On the side of an overhead robot's turret, a toothed belt, two pulleys and a cable harness need a lid against spatter and dust, one that comes off for a change of belt. Coordinates are millimetres across and up from the point where the turret's vertical axis meets its top face: the flat seat has a kidney-shaped outline made of circles of radius 89 about (−12, −90), 86 about (−85, −118) and 100 about (−215, −200), and M5 threads 12 mm deep at (−258, −126), (−110, −50), (46, −140) and (−141, −243). What lies inside stands up to 45 mm out of the seat, the turret swings at 170°/s, and 60 lids are needed a year.

A deep kidney with rounded edges can't be folded from sheet, and 60 a year don't pay for a press tool or die. Sand casting in A356 suits it. Only the rim is faced and the screw holes drilled.

The lid follows the seat's outline and is 52 mm high. With a 4.5 mm wall that leaves 47.5 mm inside, 2.5 mm over the contents. The sides lean in by 1.5 mm over the height, so the pattern draws. The outer edge is rounded to 14 mm and the inner to 9.5, which keeps the wall even round the corner. A 60 mm fillet smooths the outline's waist.

Each screw passes a boss that runs out into the nearest wall. It stiffens the wall and leaves no thin gap of sand behind it. The heads sit 36 mm above the seat in 11 mm wells, so an M5 x 45 screw puts 9 mm into the thread and nothing stands proud.

The model, in build123d:

```python
"""Turret cover."""

import math
from build123d import *

SHOULDER = (-215, -200)
COVER_H, COVER_WALL, COVER_EDGE, COVER_GRIP = 52, 4.5, 14, 36
KIDNEY_TOP, KIDNEY_WAIST, SHOULDER_R = ((-12, -90), 89), ((-85, -118), 86), 100
KIDNEY_SCREWS = [(-258, -126), (-110, -50), (46, -140), (-141, -243)]
CLEAR = {3: 3.4, 4: 4.5, 5: 5.5, 6: 6.6, 8: 9, 10: 11, 12: 13.5, 20: 22}
COUNTERBORE = {3: 6.5, 4: 8, 5: 10, 6: 11, 8: 15, 10: 18, 12: 20, 20: 36}
X, Y, Z = Vector(1, 0, 0), Vector(0, 1, 0), Vector(0, 0, 1)
UP = (Align.CENTER, Align.CENTER, Align.MIN)
CUT = Mode.SUBTRACT
CENTRE = [(0, 0)]


def facing(at, normal, x=None):
    """A place at that point whose z is the normal."""
    return Plane(at, x_dir=x or (Y if abs(Vector(normal).X) > 0.99 else X), z_dir=normal).location


def level(z):
    return Pos(0, 0, z)


def on(place, points):
    return [place * Pos(u, v) for u, v in points]


def clear(place, d, high, points=CENTRE):
    """Spot faces: what stands above the place is taken away."""
    with Locations(*on(place, points)):
        Cylinder(d / 2, high, align=UP, mode=CUT)


def block(x, y, z, mode=Mode.ADD):
    """A box between two values on each axis."""
    with Locations((min(x), min(y), min(z))):
        Box(abs(x[1] - x[0]), abs(y[1] - y[0]), abs(z[1] - z[0]), align=Align.MIN, mode=mode)


def outline(points, radius=0, holes=()):
    """A polygon with rounded corners and (diameter, points) holes."""
    area = sum(a[0] * b[1] - a[1] * b[0] for a, b in zip(points, [*points[1:], points[0]]))
    with BuildSketch() as sketch:
        Polygon(*(points if area > 0 else points[::-1]), align=None)
        if radius:
            fillet(sketch.vertices(), radius)
        for d, spots in holes:
            with Locations(*spots):
                Circle(d / 2, mode=CUT)
    return sketch.sketch


def oblong(x, y, radius=0, holes=()):
    return outline([(x[0], y[0]), (x[1], y[0]), (x[1], y[1]), (x[0], y[1])], radius, holes)


def both(half):
    return -half, half


def round_hull(a, ra, b, rb):
    """Two circles and the tangents between them."""
    a, b = Vector(a), Vector(b)
    way, lean = (b - a).normalized(), math.degrees(math.acos((ra - rb) / (b - a).length))
    left, right = way.rotate(Axis.Z, lean), way.rotate(Axis.Z, -lean)
    with BuildSketch() as sketch:
        with BuildLine():
            ThreePointArc(a + left * ra, a - way * ra, a + right * ra)
            Line(a + right * ra, b + right * rb)
            ThreePointArc(b + right * rb, b + way * rb, b + left * rb)
            Line(b + left * rb, a + left * ra)
        make_face()
    return sketch.sketch


def taper(*levels):
    """A solid through (place, sketch) levels, with straight sides."""
    return Solid.make_loft([sketch.face().outer_wire().moved(place) for place, sketch in levels], ruled=True)


def kidney(inset):
    """The outline of the turret's cheek and cover."""
    with BuildSketch() as sketch:
        add(round_hull(KIDNEY_TOP[0], KIDNEY_TOP[1] - inset, KIDNEY_WAIST[0], KIDNEY_WAIST[1] - inset))
        with Locations(SHOULDER):
            Circle(SHOULDER_R - inset)
        fillet([v for v in sketch.vertices() if abs(math.dist((v.X, v.Y), SHOULDER) - SHOULDER_R + inset) < 0.01 and abs(math.dist((v.X, v.Y), KIDNEY_WAIST[0]) - KIDNEY_WAIST[1] + inset) < 0.01], 60 + inset)
    return sketch.sketch


def cover_outside(shape):
    """A belt cover lies on z = 0."""
    with BuildPart() as part:
        add(taper((level(-2), shape(0)), (level(COVER_H), shape(1.5))))
        fillet(part.edges().group_by(Axis.Z)[-1], COVER_EDGE)
    return part.part


def outward(shape, p):
    """The way from a point to the nearest wall."""
    return (shape(0).face().outer_wire().closest_points(Vector(p))[0] - Vector(p)).normalized()


def cover_core(shape, screws):
    with BuildPart() as part:
        add(taper((level(-2), shape(COVER_WALL)), (level(COVER_H - COVER_WALL), shape(COVER_WALL + 1.5))))
        fillet(part.edges().group_by(Axis.Z)[-1], COVER_EDGE - COVER_WALL)
        for p in screws:
            boss = lambda z, wide: (facing((*p, z), Z, outward(shape, p)), oblong((-wide / 2, 30), both(wide / 2), 6))
            add(taper(boss(-3, 15), boss(COVER_H, 17)), mode=CUT)
    return part.part


shape = kidney
screws = KIDNEY_SCREWS

with BuildPart() as part:
    add(cover_outside(shape))
    add(cover_core(shape, screws), mode=CUT)
    block(both(1000), both(1000), (-5, 0), CUT)
    clear(level(0), CLEAR[5], COVER_H, screws)
    clear(level(COVER_GRIP), COUNTERBORE[5] + 1, COVER_H, screws)

result = part.part
```
